The upper jaw of a clip-on fan's clamp needs a soft face that grips edges from 3 to 55 mm thick. Datum: the hinge axis; x is negative toward the nose, z is up, both fixed to the upper jaw.

- The jaw's flat plate has its underside at z = 19.5. Ribs under it, down to z = 14.5, have faces at y = ±23.4 and x = -49.7.
- The nose's wall has an inside radius of 37.8 about x = -43.5. Above z = 15.4 it slopes in by 2.5 mm. Its bare edge is at z = 11.5.
- When shut, the lower pad's face passes 10 mm below the hinge axis, and the jaw is turned 15° nose-down to it. This part is the closed stop.
- The lower pad has a notch 23.5 mm wide, from 75 mm in front of the hinge to its nose.
- The jaw opens by 55°. The closing torque is 1,090 N mm when shut and rises by 14.7 N mm per degree.
- Yearly need: 200,000.

Grip is torque divided by distance from the hinge, so I want contact close to it for common edges, and at the nose for thick ones. A single flat face can't give both. The pad gets a heel at x = -52 to -58, whose end is cut to the 15° of the closed position. Shut, it presses with about 20 N. The face in front lies at z = 11, 0.5 mm beyond the bare skirt.

At the nose a toe 22 mm wide dips 2.5 mm into the lower pad's notch, so that it reaches thin sheet before the heel does. At full opening it still stands 65 mm above the lower pad.

These steps call for moulding, in EPDM of 70 Shore A. The heel makes the pad 16 mm thick, so six 4 mm cores, 11 mm deep, enter it from the back and even out the cure. The flat back is glued to the plate; the ribs round it take the shear. The heel's corners have a 2 mm radius.

CAD program (FreeCAD, mm):

```python
"""Upper pad. Its flat back is glued to the jaw's plate, in a pocket that takes the shear."""

from math import cos, radians, tan
import FreeCAD as App
import Part
from FreeCAD import Vector

WALL = 2.5
LEAN = 15
JAW_R = 40.5
HINGE_Z = 21
PAD_R = 37
PAD_T = 8
PAD_Z = 3
NOSE_X = -43.5
TOP_Z = 22
SPINE_Y = 24
PAD_END, PAD_FACE, PAD_SHOULDER = -50, 11, 15.3
HEEL_X, HEEL_L, HEEL_CORES, HEEL_CORE_D, HEEL_CORE_L = -52, 6, 6, 4, 11
TOE_X, TOE_W, TOE_DIP = -76.5, 22, 2.5  # shut, the toe dips into a notch of the lower pad


def shut(x, dip=0):
    """The point of the upper jaw's frame that lies at x, and dip below the lower pad's face, when the clamp is shut."""
    return x, (PAD_Z + PAD_T - HINGE_Z - dip) / cos(radians(LEAN)) - x * tan(radians(LEAN))


def prism(points, width):
    """A prism along Y, centred on the XZ plane, from the (x, z) points of its outline."""
    outline = [Vector(x, -width / 2, z) for x, z in points]
    return Part.Face(Part.makePolygon(outline + outline[:1])).extrude(Vector(0, width, 0))


def lowest(solid, count):
    """The lowest edges that run along Y."""
    edges = [e for e in solid.Edges if abs(e.tangentAt(e.FirstParameter).y) > 0.999]
    return sorted(edges, key=lambda e: e.CenterOfMass.z)[:count]


back, r, tip = TOP_Z - WALL, PAD_R + 0.3, NOSE_X - JAW_R

heel = prism([
    (PAD_END, back),
    (tip, back),
    (tip, PAD_FACE),
    (HEEL_X - HEEL_L - 3, PAD_FACE),
    shut(HEEL_X - HEEL_L),
    shut(HEEL_X),
    (PAD_END, PAD_FACE),
], 2 * (SPINE_Y - 0.9))
heel = heel.makeFillet(2, lowest(heel, 2))

toe = prism(
    [(TOE_X + 0.3, PAD_FACE), (tip, PAD_FACE), shut(tip, TOE_DIP), shut(TOE_X, TOE_DIP)],
    TOE_W,
)
toe = toe.makeFillet(0.5, lowest(toe, 1))

envelope = Part.makeCylinder(r, PAD_SHOULDER, Vector(NOSE_X, 0, 0)).fuse(
    Part.makeCone(r, r - 2.5, back - PAD_SHOULDER, Vector(NOSE_X, 0, PAD_SHOULDER))
)

cores = [
    Part.makeCylinder(
        HEEL_CORE_D / 2,
        HEEL_CORE_L,
        Vector(HEEL_X - HEEL_L / 2, (i - (HEEL_CORES - 1) / 2) * (HEEL_CORE_D + 3.2), back - HEEL_CORE_L),
    )
    for i in range(HEEL_CORES)
]

result = heel.fuse(toe).common(envelope).cut(cores).removeSplitter()
Part.show(result)
```
